This part closes the back of a servo motor's connector housing. It is what people see from behind, so it has to show the maker's yellow.

- Datum: the face that meets the gasket, z outward.
- Housing: 40 mm square with 2 mm corner radii. Its opening is 32.5 mm square, less a boss of 3.2 mm radius at each corner of a 33 mm square. The cap must find its place in it.
- Gasket: 0.4 mm when squeezed.
- Four 4-40 pan-head screws, 2.85 mm thread and 5.4 mm head, pass through on the 33 mm square and pull about 0.9 kN each.
- Earth: the housing holds 170 V leads, so the cap is earthed through these screws, on bare metal under their heads.
- Wire loops inside the housing come to 2.0 mm from the gasket face.
- Behind the gasket face, 5.7 mm is free, for cap and screw heads together.
- Surroundings: dust, light splashes, air up to 40 °C.
- 1,200 a year.

A flat plate with a low step needs no die or mould, so I mill it from 6061-T6 plate and powder coat it yellow. The coat insulates, so it goes on the outside only: gasket face, spigot and screw holes are masked, and so is a 6 mm circle round each hole, where the screw heads earth the cap on bare metal.

It matches the housing at 40 mm square with 2 mm corners. The plate is 3 mm thick, and its outer edge has a 0.3 mm chamfer.

An eight-sided spigot below locates it. At 32.1 mm across the flats it has 0.2 mm a side in the opening, and its corners are cut at 39.6 mm across to pass the screw bosses. It is 1.5 mm high: 1.1 mm enters the housing past the gasket, and 0.5 mm remains to the wire loops. A 0.3 mm chamfer leads it in.

The screw holes are 3.4 mm. They leave the screws about 0.3 mm a side, so the spigot and not the screws sets the position, and the 5.4 mm heads still bear on a full ring of metal.

The model, in build123d:

```python
"""Cap. Gasket face on z = 0, spigot below."""

from build123d import *

FRAME = 40
HOUSING_CORNER = 2
CAP_THICK, CAP_EDGE = 3, 0.3
LEAD_IN = 0.3
BOLT_SQUARE = 33
PLUG_ACROSS = 32.1
PLUG_DIAGONAL = 39.6
CAP_PLUG_HIGH = 1.5
CAP_HOLE = 3.4


def plug_outline(z=0):
    """The eight-sided spigot that locates and clocks the cap in the connector housing."""
    with BuildSketch(Plane.XY.offset(z)) as outline:
        Rectangle(PLUG_ACROSS, PLUG_ACROSS)
        Rectangle(PLUG_DIAGONAL, PLUG_DIAGONAL, rotation=45, mode=Mode.INTERSECT)
    return outline.sketch


with BuildPart() as cap:
    with BuildSketch():
        RectangleRounded(FRAME, FRAME, HOUSING_CORNER)
    extrude(amount=CAP_THICK)
    chamfer(cap.edges().group_by(Axis.Z)[-1], CAP_EDGE)
    extrude(plug_outline(), amount=-CAP_PLUG_HIGH)
    chamfer(cap.edges().group_by(Axis.Z)[0], LEAD_IN)
    with GridLocations(BOLT_SQUARE, BOLT_SQUARE, 2, 2):
        Hole(CAP_HOLE / 2)

result = cap.part
```
